Close the front of a drone's body against rain, between two flat decks 92.1 mm apart; the arms' loads go into the decks, not into this wall. Measured from the middle of the lower deck's top, x forward, the deck narrows from y = ±100 at x = 112 to ±56 at its front edge, x = 167, and side panels flush with y = ±100 end at x = 92; 2.9 mm tapping screws come through both decks at (97, ±95) and (162, ±54). Two arm roots, 34 mm wide and 42 mm high, stand on the lower deck and leave at 49° to the long axis through (124.5, ±90); a pocket 5.5 mm deep runs along each root's top and in under the wall, 28 mm wide up to there and 15 mm wide beyond. A 110 × 75 mm camera plate stands upright at x = 167, held by 2.2 mm screws at y = ±48, 6.5 and 68.5 mm up, with a lead and screw heads behind its middle; 120 are needed a year.

The wall carries little but has eight deck screws, four plate screws and two slanting arm openings. Sintered PA12 makes all that in one piece, and 120 a year wouldn't repay a mould.

- The wall is 2 mm thick and follows the deck's edge. It starts at x = 92.3, which leaves 0.3 mm to the side panels.
- Each deck screw has a 7 mm boss, 12 mm long, with a 2.3 mm pilot hole 10 mm deep. The bosses stop short of each other, since full-height posts would only add mass.
- The arm openings are 34.8 mm wide and reach 42.4 mm up, so each root has 0.4 mm of room. They are open at the bottom, because the roots stand on the deck; the arms slide in from outside once the shell is on.
- The shell alone wouldn't keep rain out at the arms: the pocket in each root's top leaves a hole about 25 mm wide and 5.9 mm high under the wall. A block of closed-cell foam, 28 mm wide, 15 mm long and 7 mm high, is therefore glued into the inner end of each pocket's wide part before the arm goes in, and the wall's edge squeezes it to 5.9 mm. Once arms and side panels are in place, silicone fills the 0.4 mm round the roots and the 0.3 mm at the panels; it has to be cut before an arm comes out again.
- Behind the camera plate a 76 × 46 mm opening clears the lead and screw heads, and four 6 mm bosses with 1.7 mm pilots take the plate's screws.

The part in FreeCAD (millimetres):

```python
"""Nose shell. z counts from the drone's feet, so the lower deck's top lies at z = 238."""

import math
import FreeCAD as App
import Part
from FreeCAD import Vector

MOTOR_DIAGONAL = 1000
ARM_ANGLE = 49  # from the long axis, in plan
ARM_LENGTH = 310  # folding face to rotor axis
BODY_FRONT = (167, 56, 112, 100)
DECK = 1.9
LOWER_TOP, UPPER_TOP = 238, 332
UPPER_Z = UPPER_TOP - DECK
BAY = UPPER_Z - LOWER_TOP
WALL = 2
PANEL_HALF = 92
NOSE_BOSSES = [(x, s * y) for x, y in ((97, 95), (162, 54)) for s in (-1, 1)]
FACE_H = 75
FACE_Z = LOWER_TOP + FACE_H / 2
FACE_HOLES = [(u, v) for u in (-48, 48) for v in (-31, 31)]
ROOT_L = 70
ROOT_W = 34
ROOT_H = 42
PILOT = {2.2: 1.7, 2.9: 2.3}

X = Vector(1, 0, 0)
Z = Vector(0, 0, 1)
ROTOR_XY = MOTOR_DIAGONAL / 2 * math.cos(math.radians(45))
AXES = [App.Placement(Vector(ROTOR_XY, side * ROTOR_XY, LOWER_TOP + ROOT_H / 2), App.Rotation(Z, side * ARM_ANGLE)) for side in (-1, 1)]


def half_octagon(nose, nose_half, shoulder, half, inset=0):
    slant = math.atan2(half - nose_half, nose - shoulder)
    x, y = shoulder - inset * math.tan(slant / 2), nose_half - inset * math.tan((math.pi / 2 - slant) / 2)
    return [(x, inset - half), (nose - inset, -y), (nose - inset, y), (x, half - inset)]


def body_end(inset):
    points = half_octagon(*BODY_FRONT, inset)
    back = PANEL_HALF + 0.3 - inset
    points += [(back, points[-1][1]), (back, points[0][1])]
    wire = Part.makePolygon([Vector(x, y, LOWER_TOP) for x, y in points + points[:1]])
    body = Part.Face(wire).extrude(Vector(0, 0, BAY))
    corners = [e for e in body.Edges if e.BoundBox.ZLength > BAY / 2 and e.CenterOfMass.x > PANEL_HALF + 1]
    return body.makeFillet(3 - inset, corners)


def end_shell(bosses):
    """The wall round one end of the body, with a screw boss at its foot and its head for each of bosses."""
    wall = body_end(0).cut(body_end(WALL))
    ends = [(Vector(x, y, z), turn) for x, y in bosses for z, turn in ((UPPER_Z, -Z), (LOWER_TOP, Z))]
    wall = wall.fuse([Part.makeCylinder(3.5, 12, p, d) for p, d in ends]).removeSplitter()
    return wall.cut([Part.makeCylinder(PILOT[2.9] / 2, 10, p, d) for p, d in ends])


shell = end_shell(NOSE_BOSSES)

# foam in the root's top pocket and silicone round the root keep rain out
width, height = ROOT_W + 0.8, ROOT_H + 0.8
root = Part.makeBox(ROOT_L, width, height, Vector(-ARM_LENGTH - ROOT_L, -width / 2, -height / 2))
shell = shell.cut([root.transformed(axis.toMatrix()) for axis in AXES])

# behind the front plate
front = BODY_FRONT[0]
shell = shell.cut(Part.makeBox(3 * WALL, 76, 46, Vector(front - 1.5 * WALL, -38, FACE_Z - 23)))
spots = [Vector(front, u, FACE_Z + v) for u, v in FACE_HOLES]
shell = shell.fuse([Part.makeCylinder(3, 7, p, -X) for p in spots]).removeSplitter()
shell = shell.cut([Part.makeCylinder(PILOT[2.2] / 2, 7, p, -X) for p in spots])

result = shell.removeSplitter()
Part.show(result)
```
